Side wall of a mobile robot's welded chassis; 60 a year. Datum: floor at mid-length, y rearward, z up.
- Welded to the floor plate (top z 31.7), top ring (underside z 328.3) and end walls (4.76 thick, outer faces y ±396.8). The load cells' shelves (y ±185 to ±255, top z 207.7) are welded to its inner face.
- Bogie pivot: boss of 31.75 diameter at y 210, z 90. Up to 3 kN upward, with a tilting moment of up to 90 Nm. A plate of 64 diameter, 9.5 thick, is welded round the boss on the wall's inner face.
- Front caster at y -345 pushes up with 2.2 kN through a shelf at z 130, and swivels below it.
- Rear caster and its arm move through the wall's plane from y 278 rearward, up to z 130. The shelf on the arm, top z 137.9, passes through at assembly.
- Wheel motor, 60 square, at y 0, z 100: moves 11 mm up and down. Its sockets, 44 above its axis, pass through at assembly.
- Cable plate 96 x 42 at y 0, z 277; 25 mm grommet at y -210, z 80.
- M4 threads (y / z): ±243, ±287 / 150, 210; ±212 / 155, 185; -80, 168, 379 / 241, 313; -302, -388 / 277; -313 / 195; 337 / 155, 205.

The wall has to be a beam, a pivot mount and a mounting panel at once, so I make it one flat plate over the full height between floor and ring.

As a beam it has strength to spare. The front caster's 2.2 kN acts 90 mm ahead of the point where the wall is cut away: 200 Nm on a section 198 mm high and 4.76 mm thick, about 6 MPa. The pivot's 90 Nm weighs far more, since it bends the wall out of its plane. By M / (r t²) it gives about 250 MPa round the boss alone, at r 16. The plate welded round the boss takes r to 32 and the stress to about 125 MPa, against a yield of 355, so the wall must not go without it. The threads need the thickness too: 4.76 mm gives an M4 screw nearly seven turns, with no nuts to reach behind.

S355 sheet, laser cut, puts every opening and tapping hole in place in one set-up. The threads are cut with the chassis. Those at y ±243, z 210 lie 0.3 mm above the load cells' shelves, and the one at y -388 lies 2 mm from the end wall, and a running fillet would cover all three. I therefore leave the fillet out for at least 10 mm either side of each: from y ±233 to the shelves' outer ends, which keeps 48 of their 70 mm, and from z 267 to 287 at the end wall. The plate round the boss is a piece of its own, so the program builds the wall without it.

Both lower corners are cut away from 255 mm outward. The front one ends at z 130, level with the caster's shelf. The rear one goes up to 139, which leaves 9 mm over the moving arm, and 1 mm over its shelf at assembly. The motor's window is 84 wide and runs from z 55 to 163, for its swing and its sockets. The pivot's hole is 32, a loose fit for welding the boss.

The part in build123d (millimetres):

```python
"""Right web."""

from build123d import *

SKIN = 1.9
MEDIUM = 4.76
CUT = Mode.SUBTRACT
HALF_L = 475
SKIRT_Z = 25
LEDGE_Z = 138
CEILING_Z = 222
SHOULDER_Z = 335
WING_SCREW = 138
WING_SCREW_Z = (155, 205)
TAB_HOLE = 12
TAB_SCREW = 22
SIDE_TAB_Y = 265
HOOD_SCREW, HOOD_SCREW_Z = 162, 195
GUARD_HALF = 195
GUARD_FLANGE = 28
GUARD_SCREW_Z = (155, 185)
FLOOR_Z = SKIRT_Z + SKIN
FLOOR_TOP = FLOOR_Z + MEDIUM
RING_TOP = SHOULDER_Z - SKIN
RING_Z = RING_TOP - MEDIUM
WELL_Y = 392
WALL_OUT = WELL_Y + MEDIUM
BULKHEAD_Y = 250
ARCH_Y, ARCH_Z = BULKHEAD_Y + MEDIUM, 139  # a web's opening over its rocker's caster
CASTER_H = 130
PIVOT_Y = 210
PIVOT_Z = 90
BOSS_HOLE = 32
BAY_Z = 277
BAY_SCREWS = [(x, z) for x in (-379, -168, 80) for z in (-36, 36)]
BAY_END_AT = 345
DRIVER_HOLES = 43
GLAND_W = 96
GLAND_H = 42
MOTOR_WINDOW = (42, 55, 163)
SCANNER_WAYS, SCANNER_WAY_D = {-1: (-210, 80), 1: (165, 165)}, 25  # through the right and the left web; passes an M12 plug beside a lead


def oblong(x0, x1, y0, y1, r=0):
    return [(x0, y0, r), (x1, y0, r), (x1, y1, r), (x0, y1, r)]


def outline(points, plane=Plane.XY):
    """The sketch of a polygon; a third number rounds that corner."""
    if sum(a[0] * b[1] - b[0] * a[1] for a, b in zip(points, [*points[1:], points[0]])) < 0:
        points = points[::-1]
    with BuildSketch(plane) as sketch:
        Polygon(*[p[:2] for p in points], align=None)
        for x, y, r in (p for p in points if len(p) > 2 and p[2]):
            fillet(sketch.vertices().sort_by_distance((x, y, 0))[0], r)
    return sketch.sketch


def rounds(d, points, start, end, plane=Plane.XY, mode=Mode.ADD):
    """Cylinders at points of a plane, from start to end along its normal."""
    with Locations(*[plane.location * Pos(x, y, (start + end) / 2) for x, y in points]):
        Cylinder(d / 2, abs(end - start), mode=mode)


def holes(d, points, start, end, plane=Plane.XY):
    rounds(d, points, start, end, plane, CUT)


def tab_screws_along(tab_x):
    return [s * tab_x + k * TAB_SCREW for s in (-1, 1) for k in (-1, 1)]


TAB_ROWS = (LEDGE_Z + TAB_HOLE, CEILING_Z - TAB_HOLE)


def gland_window(plane, more=0):
    w, h = GLAND_W / 2 + more, GLAND_H / 2 + more
    return outline(oblong(-w, w, -h, h, 6 + more), plane)


hand = -1

side = Plane.YZ.offset(-MEDIUM / 2)
plan = [(ARCH_Y, FLOOR_TOP), (ARCH_Y, ARCH_Z, 6), (WALL_OUT, ARCH_Z), (WALL_OUT, RING_Z), (-WALL_OUT, RING_Z), (-WALL_OUT, CASTER_H), (-ARCH_Y, CASTER_H), (-ARCH_Y, FLOOR_TOP)]
with BuildPart() as part:
    extrude(outline(plan, side), MEDIUM)
    extrude(outline(oblong(-MOTOR_WINDOW[0], *MOTOR_WINDOW, 6), side), MEDIUM, mode=CUT)
    extrude(gland_window(side.shift_origin((-MEDIUM / 2, 0, BAY_Z))), MEDIUM, mode=CUT)
    holes(BOSS_HOLE, [(PIVOT_Y, PIVOT_Z)], 0, MEDIUM, side)
    holes(SCANNER_WAY_D, [SCANNER_WAYS[hand]], 0, MEDIUM, side)
    cover = [(y, z) for y in tab_screws_along(SIDE_TAB_Y) for z in TAB_ROWS]
    guard = [(s * (GUARD_HALF + GUARD_FLANGE - 11), z) for s in (-1, 1) for z in GUARD_SCREW_Z]
    bay = [(hand * x, BAY_Z + z) for x, z in BAY_SCREWS + [(BAY_END_AT + s * DRIVER_HOLES, 0) for s in (-1, 1)]]
    corners = [(hand * (HALF_L - HOOD_SCREW), HOOD_SCREW_Z), *[(hand * (WING_SCREW - HALF_L), z) for z in WING_SCREW_Z]]
    # No weld fillet within 10 of the threads at y = +-243, z = 210 (on the cell shelves) and at y = -388 (by the end wall)
    holes(4, cover + guard + bay + corners, 0, MEDIUM, side)

result = part.part
```
